The door closes the tail of a toy drone's battery bay. Datum: the hinge axis (x across, z up, y rearward).

- Hinge lugs stand from x = ±11 to ±14.6, 3.6 mm round. Screws of 1.4 mm come in from outside and reach x = ±8.6.
- The doorway is 29.6 mm wide, with its sill at z = 2.1 and lintel at z = 12.2. The bay ends at y = -0.5.
- A window in the bay's roof, x = 6.1 to 9.9, begins at y = -1.9 behind the lintel and runs forward 2.3 mm; a latch can catch there.
- The cell, 25 mm wide, ends at y = -9.2 and must be held there. Plug and leads fill the space behind it within x = ±10.5.
- In a fall the cell pushes with 25 N.
- It opens by thumb, about 4 N, to at least 150 degrees. The belly's edge at y = -2.5, z = 1.0 can serve as a stop.
- 50,000 a year.

The latch has to hold in a fall yet open by thumb, so I load the door low and latch it high. Two posts beside the leads reach to within 0.05 mm of the cell and bear 4.4 mm above the hinge. The barb holds about 12.5 mm above it: 25 x 4.4 / 12.5 = 9 N.

The door is one ABS moulding, 1.3 mm thick. A 1.5 mm slit frees its top edge as a spring arm 2.2 mm high and 4.8 mm deep, with the barb 19 mm from the root. Lowering the barb by its 0.8 mm hold strains the root by 3 x 2.2 x 0.8 / (2 x 19²) = 0.7 %, which ABS bears repeatedly. A 45 degree lead-in lets a push shut it.

The arm bends up and down while the cell pushes rearward, across its stiff 4.8 mm depth.

A heel under the hinge meets the belly's edge at 160 degrees. Bores of 1.6 mm turn on the two screws.

The part in CadQuery (millimetres):

```python
"""Battery door. The battery door, about its hinge. A slit frees the top edge as a spring arm, whose barb catches behind the lintel."""

import math
import cadquery as cq

WALL = 1.0
DRAFT = 0.7
PLAY = 0.15
CLEAR = 1.6
CELL = (25, 42, 7.5)
BELLY_Z = 16.3
BELLY_REAR = 30.5
BELLY_W = 29.2
FLOOR = BELLY_Z + 1.6
BAY_FRONT = -22.4
BAY_H = 8.3
BAY_DRAFT = 0.5
BAY_FLARE = 0.8
BAY_OPENS = (BELLY_REAR - BAY_FRONT) * math.tan(math.radians(BAY_DRAFT))
LINTEL = FLOOR + BAY_H + BAY_FLARE + BAY_OPENS
FOAM, FOAM_SQUEEZE = (16, 3, 6), 0.8
CELL_Y = BAY_FRONT + FOAM[1] - FOAM_SQUEEZE
HINGE_Y, HINGE_Z, KNUCKLE, LUG_X = BELLY_REAR + WALL / 2, 15.3, 3.6, 11
DOOR_T = 1.3
HINGE_SCREW_L = 6
HEEL = (16, 3.2, 1.2)
DOOR_TOP = LINTEL - 0.3
DOOR_POST_X, DOOR_POST_Z = (11, 12.5), (17.7, 21.7)
CATCH_PLAY = 0.2
LATCH_ROOT, LATCH_X, LATCH_Y, LATCH_ARM, LATCH_DEPTH = -11, (6.5, 9.5), BELLY_REAR - 1.4, 2.2, 4.8
LATCH_SLIT = 1.5
LATCH_BARB = 0.8
LATCH_RAMP = 2.3  # the barb's lead-in, at 45 degrees: its toe swings in under the lintel


def block(xs, ys, zs):
    """A box between two x, two y and two z."""
    size = [abs(b - a) for a, b in (xs, ys, zs)]
    return cq.Workplane("XY", origin=(min(xs), min(ys), min(zs))).box(*size, centered=False)


def about(middle, size):
    return middle - size / 2, middle + size / 2


half, top, barb = BELLY_W / 2, DOOR_TOP - HINGE_Z, LINTEL + LATCH_BARB - HINGE_Z
catch, proud = LATCH_Y - CATCH_PLAY - HINGE_Y, LATCH_DEPTH / 2
under, sill, crest = top - LATCH_ARM, top - LATCH_ARM - LATCH_SLIT, catch - 0.3
skin = (-WALL / 2, DOOR_T - WALL / 2)

door = (
    block((-half, half), skin, (KNUCKLE / 2 + PLAY, top))
    .union(block(about(0, 2 * (LUG_X - PLAY)), skin, (0, KNUCKLE)))
    .cut(block((LATCH_ROOT, LATCH_X[1] + LATCH_SLIT), skin, (sill, under)))
    .cut(block((LATCH_X[1], LATCH_X[1] + LATCH_SLIT), skin, (under, under + 2 * LATCH_ARM)))
)

# the spring arm is deep across the door; a pillar at its root and a rib below it spread its load
door = (
    door.union(block((-DOOR_POST_X[1], LATCH_X[1]), (-proud, proud), (under, top)))
    .union(block((-DOOR_POST_X[1], LATCH_ROOT), (-proud, 0), (DOOR_POST_Z[0] - HINGE_Z, top)))
    .union(block((-half, LATCH_ROOT), (0, proud), (sill, top)))
    .union(block((-half, half), (0, proud), (sill - DOOR_T, sill)))
)

door = door.union(cq.Workplane("YZ").circle(KNUCKLE / 2).extrude(LUG_X - PLAY, both=True))
door = door.union(block(about(0, HEEL[0]), (0, HEEL[1]), (-KNUCKLE / 2, HEEL[2] - KNUCKLE / 2)))  # the heel that stops it at the belly's edge

# barb and thumb grip
door = door.union(
    cq.Workplane("YZ", origin=(LATCH_X[0], 0, 0))
    .polyline([
        (proud + 0.6, under),
        (proud + 0.6, top),
        (catch, top),
        (catch, barb),
        (crest, barb),
        (crest - LATCH_RAMP, barb - LATCH_RAMP),
        (crest - LATCH_RAMP, under),
    ])
    .close()
    .extrude(LATCH_X[1] - LATCH_X[0])
)

# two posts along the bay's walls keep the cell against its foam; the plug lies between them
post = HINGE_Y - CELL_Y - CELL[1] - 0.05
more = 2 * post * math.tan(math.radians(DRAFT))
post_x, post_z = sum(DOOR_POST_X) / 2, sum(DOOR_POST_Z) / 2 - HINGE_Z
door = door.union(
    cq.Workplane("XZ")
    .pushPoints([(-post_x, post_z), (post_x, post_z)])
    .rect(DOOR_POST_X[1] - DOOR_POST_X[0] + more, DOOR_POST_Z[1] - DOOR_POST_Z[0] + more)
    .extrude(post, taper=DRAFT)
)

for side in (-1, 1):
    door = door.cut(
        cq.Workplane("YZ", origin=(side * LUG_X, 0, 0))
        .circle(CLEAR / 2)
        .extrude(-side * (LUG_X + HINGE_SCREW_L + 0.5 - BELLY_W / 2))
    )

result = door
```
